Below the knee of a leg exoskeleton, the shank adjusts to the wearer. Design its upper half, which joins the knee's output to the lower half. Measure from the knee axis, down the shank.

- Knee output: ring face 104 mm across, with a centring spigot 83.9 mm across and 2 mm high. Ten M5 threads lie on a 94 mm circle every 30°, from 45° to 315° off the shank's direction. Between the first and the last, a 36 mm groove in the ring face guides a stop cam, which the M6 screws below clamp on this part's outer face. Screw heads may not stand out on the limb's side.
- Lower half: 48 mm wide, on the limb's side. Two lips, 38 mm apart and 2 mm high, point at this part. Four M6 threads lie 10 mm either side of the middle, at 132 and 160 mm. A yoke on its outer face, level with this part, begins at 231 mm in the middle setting.
- Setting: the lower half moves 44 mm up and 17 mm down; its top edge is at 123 mm in the middle setting.
- Loads: 170 N m about the knee axis; 950 N up the shank, acting 62 mm inward of this part.
- Two a year, one design for both legs.

Clamping friction should not have to carry 170 N m, so this link guides the lower half positively. Its outline is waterjet-cut from 12 mm 7075 plate, which suits two pieces and spares the edges the fine cracks that a laser's heat leaves in this alloy; seats, slots and rebates are then milled.

A 104 mm disc with an 84 mm recess centres on the spigot. Ten M5 screws hold it, with none where the arm leaves the disc. Notches 5 mm deep sink their heads flush. A 72 mm recess lightens the disc.

The arm is 48 mm wide and ends at 186 mm, 1 mm short of the yoke at the shortest setting. Two 6.6 mm slots, with end centres at 88 and 177 mm, give the 61 mm of setting. Rebates 2.3 mm deep leave a 37.9 mm tongue between the lips, with 0.1 mm of play. At the longest setting 46 mm still engages. With two thirds of that as the lever, the lips carry about 170 / 0.031 = 5.5 kN.

Sideways the slotted section is weakest: 950 x 0.062 = 59 N m on about 700 mm³ is 84 MPa.

The model, in FreeCAD:

```python
"""Upper shank link, drawn from the knee axis with X down the shank; Z = 0 is the limb's side.

Only SHANK_SCREWS counts down the shank along -Y.
"""

import FreeCAD as App
import Part
from FreeCAD import Vector
from math import atan2, cos, degrees, radians, sin, sqrt

PLATE = 12  # thickness of the link
CLEAR = {3: 3.4, 4: 4.5, 5: 5.5, 6: 6.6, 8: 9}
FLANGE_D = 104
FLANGE_SPIGOT = 84
NOTCH = 5
NOTCH_W = 9.5
LINK_RECESSES = ((FLANGE_SPIGOT, 3), (72, 8))
Z = Vector(0, 0, 1)


def circle_of(d, count, start=0):
    return [(d / 2 * cos(a), d / 2 * sin(a)) for a in (radians(start + 360 * k / count) for k in range(count))]


FLANGE_PCD = 94
FLANGE_HOLES = circle_of(FLANGE_PCD, 12, 15)
LINK_SCREWS = FLANGE_HOLES[1:-1]  # none where the link's arm leaves the disc
LINK_W = 48
UPPER_END = 186
SHANK_SLOT = (88, 177)
SHORTER, LONGER = 44, 17  # the shank's length can be set from 361 to 422
SHANK_SCREWS = [(x, y) for x in (-10, 10) for y in (-SHANK_SLOT[0] - SHORTER, LONGER - SHANK_SLOT[1])]
GUIDE_W, GUIDE_PLAY, REBATE_DEPTH, REBATE_START = 38, 0.1, 2.3, 72  # two lips on the lower link run in rebates of the upper one and carry the knee's torque


def arc(x, y, r, start, end):
    return Part.makeCircle(r, Vector(x, y, 0), Z, start, end)


def line(x1, y1, x2, y2):
    return Part.makeLine(Vector(x1, y1, 0), Vector(x2, y2, 0))


def prism(edges, height):
    return Part.Face(Part.Wire(edges)).extrude(Vector(0, 0, height))


def slot_along_x(start, end, y, width, height):
    """A slot from Z = 0 up, with the centres of its ends at start and end."""
    r = width / 2
    return prism([
        line(start, y - r, end, y - r),
        arc(end, y, r, -90, 90),
        line(end, y + r, start, y + r),
        arc(start, y, r, 90, 270),
    ], height)


def link_notches():
    """In the rim, for the screws' heads."""
    notch = slot_along_x(FLANGE_PCD / 2, FLANGE_PCD / 2 + 6, 0, NOTCH_W, NOTCH)
    return [notch.rotated(Vector(0, 0, 0), Z, 45 + 30 * k) for k in range(len(LINK_SCREWS))]


def flange_link(width, length, slot, slots_at, slot_w):
    """A disc that bolts to an output flange, with a slotted arm along X."""
    disc_r, neck_r, end_r = FLANGE_D / 2, 10, 3
    side = width / 2
    # centre of the fillet between the disc and the arm
    neck_y = side + neck_r
    neck_x = sqrt((disc_r + neck_r) ** 2 - neck_y ** 2)
    neck_a = degrees(atan2(neck_y, neck_x))
    link = prism([
        arc(0, 0, disc_r, neck_a, 360 - neck_a),
        arc(neck_x, -neck_y, neck_r, 90, 180 - neck_a),
        line(neck_x, -side, length - end_r, -side),
        arc(length - end_r, -side + end_r, end_r, 270, 360),
        line(length, -side + end_r, length, side - end_r),
        arc(length - end_r, side - end_r, end_r, 0, 90),
        line(length - end_r, side, neck_x, side),
        arc(neck_x, neck_y, neck_r, 180 + neck_a, 270),
    ], PLATE)

    for y in slots_at:
        link = link.cut(slot_along_x(slot[0], slot[1], y, slot_w, PLATE))
    for d, depth in LINK_RECESSES:
        link = link.cut(Part.makeCylinder(d / 2, depth, Vector(0, 0, PLATE - depth)))
    for x, y in LINK_SCREWS:
        link = link.cut(Part.makeCylinder(CLEAR[5] / 2, PLATE, Vector(x, y, 0)))
    for notch in link_notches():
        link = link.cut(notch)
    return link


def link_rebates(start, end, guide):
    """Along both edges of a link's arm, for the lips that guide it."""
    rebates = []
    for way in (1, -1):
        y = way * (guide - GUIDE_PLAY + 14) / 2
        rebate = Part.makeBox(end + 10 - start, 14, REBATE_DEPTH, Vector(start, y - 7, 0))
        upright = [e for e in rebate.Edges if e.BoundBox.ZLength > REBATE_DEPTH / 2]
        rebates.append(rebate.makeFillet(6, upright))
    return rebates


SHANK_REBATES = (REBATE_START, UPPER_END, GUIDE_W)

link = flange_link(LINK_W, UPPER_END, SHANK_SLOT, {x for x, _ in SHANK_SCREWS}, CLEAR[6])
for rebate in link_rebates(*SHANK_REBATES):
    link = link.cut(rebate)

result = link.removeSplitter()
Part.show(result)
```
